Ring at the lower end of a pump's moving sleeve, lifted and lowered with every dose, by up to 51 mm.

- It guides the sleeve on a fixed tube of 22.4 mm diameter, and keeps the loose dose slider from dropping out.
- Datum: the sleeve's lower end, 29.4 mm outside and 26.4 mm inside. A bead round it is 30.3 mm wide between 0.6 and 0.85 mm up, and fades out at 1.3 mm.
- A slot, 7.3 mm wide, splits the sleeve's end.
- The slider's lower edge, about 23 to 26 mm in diameter, comes down to 0.2 mm above the datum.
- Below, a fixed cover lies 2.8 mm under the datum at rest, and the fixed tube's 28 mm foot 2.3 mm under it; calibration can bring both 1 mm nearer.
- A clamped pointer's lower edge is 2.7 mm above the datum, outside the sleeve.
- No tool for fitting. Splashes; 121 °C. Quantity: 20,000 yearly.

The ring is pushed on once by hand and must then stay on, so it clips over the sleeve's bead. Moulded PP stretches enough for that and slides well on the fixed tube.

Its bore is 22.9 mm, for 0.25 mm of clearance all round. The shelf under the sleeve is 1 mm thick. At the lowest calibration that leaves 0.8 mm above the cover and 2.3 - 1 - 1 = 0.3 mm above the tube's foot. A shelf of 1.3 mm would leave nothing above the foot: the ring could land on it and cut the stroke short. The shelf reaches inward far enough to catch the slider.

Above the shelf, a groove of 30.46 mm takes the 30.3 mm bead. The lip over it is 29.56 mm, so it grips the bead by 0.37 mm a side. The lip's underside is ramped. In the mould the outer ring of the cavity lifts first; then the groove can stretch and strip off its core.

The ring is 33 mm wide and 3.2 mm high, so its top stays 0.5 mm below the pointer. Its closed hoop also holds the two edges of the sleeve's slot together.

The model, in CadQuery:

```python
"""Base ring. Z = 0 is its underside; the sleeve's lower end, the brief's datum, is at Z = BASE_T."""

import cadquery as cq

GUARD_D = 22.4
BASE_D = 33
BASE_H = 3.2
BASE_T = 1  # clears the tube's foot at the lowest calibration
BEAD = 0.45
SLEEVE_D = 29.4

r, inner = BASE_D / 2, SLEEVE_D / 2 + 0.08
ring = (
    cq.Workplane("XZ")
    .polyline([
        (GUARD_D / 2 + 0.25, 0),
        (r, 0),
        (r - 0.1, BASE_H),
        (inner + 0.2, BASE_H),
        (inner, BASE_H - 0.4),
        (inner, BASE_T + 1.2),
        (inner + BEAD, BASE_T + 0.83),
        (inner + BEAD, BASE_T),
        (GUARD_D / 2 + 0.25, BASE_T),
    ])
    .close()
    .revolve(360, (0, 0, 0), (0, 1, 0))
    .faces(">Z")
    .edges(cq.selectors.RadiusNthSelector(-1))
    .fillet(1)
)

result = ring
```
